A small air jet must blow at the closed end of a robot's motor drum, so that no solvent vapour stays there. This part holds it.

Datum is the face on which the motor's flange sits, with the motor's axis as centre. Two M4 threads in that face lie 54 mm to one side of the axis, one level with it and one 12 mm below. The jet has an M5 stud, 4 mm long, and belongs at least 120 mm out from the face, pointing across the drum. The motor's side is 40 mm from the axis; stay within 70 mm of the axis on the other side.

Two 4 mm hoses plug into the jet by hand; allow for a 20 N push along its stud. The air is clean and dry. One per robot, 300 robots a year.

An angle does the job: a 42 mm foot on the motor's face and a 135 mm leg along the motor. The jet's thread is 127 mm out. At 16 mm wide the leg stands 6 mm clear of the motor.

It is laser-cut from 4 mm S355, bent once and zinc plated. The thickness comes from the jet: its 4 mm stud screws straight into the leg over five turns, so no nut is needed. The push bends the foot hardest at the first screw hole, where 11.5 mm of width is left: 20 × 127 / 31 = 82 MPa, far below yield.

The inside bend radius equals the sheet thickness. Both foot holes are Ø4.5 for the M4 screws and lie clear of the bend.

The model, in FreeCAD:

```python
"""Purge bracket.

The foot lies on z = 0, the motor's face, and z runs out along the motor. The origin is at the heel, with x up:
the motor's axis stands at x = -22, y = -54.
"""

from math import sqrt

import FreeCAD as App
import Part
from FreeCAD import Vector

CLEARANCE = {3: 3.4, 4: 4.5, 5: 5.5, 6: 6.6, 8: 9, 10: 11}

BRACKET = 4
BRACKET_WIDTH = 16
BRACKET_FOOT = 42
PURGE_LEG = 135

BRACKET_HOLES = [(-34, 0), (-22, 0)]


def angle_bracket(leg):
    t = BRACKET
    y = -BRACKET_WIDTH / 2

    def point(x, z):
        return Vector(x, y, z)

    def bend(r):
        """The middle of a bend of radius r about (-2t, 2t)."""
        return point(-2 * t + r / sqrt(2), 2 * t - r / sqrt(2))

    heel = Part.Arc(point(-2 * t, 0), bend(2 * t), point(0, 2 * t)).toShape()
    outside = Part.makePolygon([point(0, 2 * t), point(0, leg), point(-t, leg), point(-t, 2 * t)])
    inner = Part.Arc(point(-t, 2 * t), bend(t), point(-2 * t, t)).toShape()
    foot = Part.makePolygon([point(-2 * t, t), point(-BRACKET_FOOT, t), point(-BRACKET_FOOT, 0), point(-2 * t, 0)])
    profile = Part.Wire([heel] + outside.Edges + [inner] + foot.Edges)
    solid = Part.Face(profile).extrude(Vector(0, BRACKET_WIDTH, 0))
    holes = [Part.makeCylinder(CLEARANCE[4] / 2, 10, Vector(x, y, 0)) for x, y in BRACKET_HOLES]
    return solid.cut(holes)


JET_THREAD = Part.makeCylinder(5 / 2, BRACKET, Vector(-BRACKET, 0, PURGE_LEG - BRACKET_WIDTH / 2), Vector(1, 0, 0))

result = angle_bracket(PURGE_LEG).cut(JET_THREAD)
Part.show(result)
```
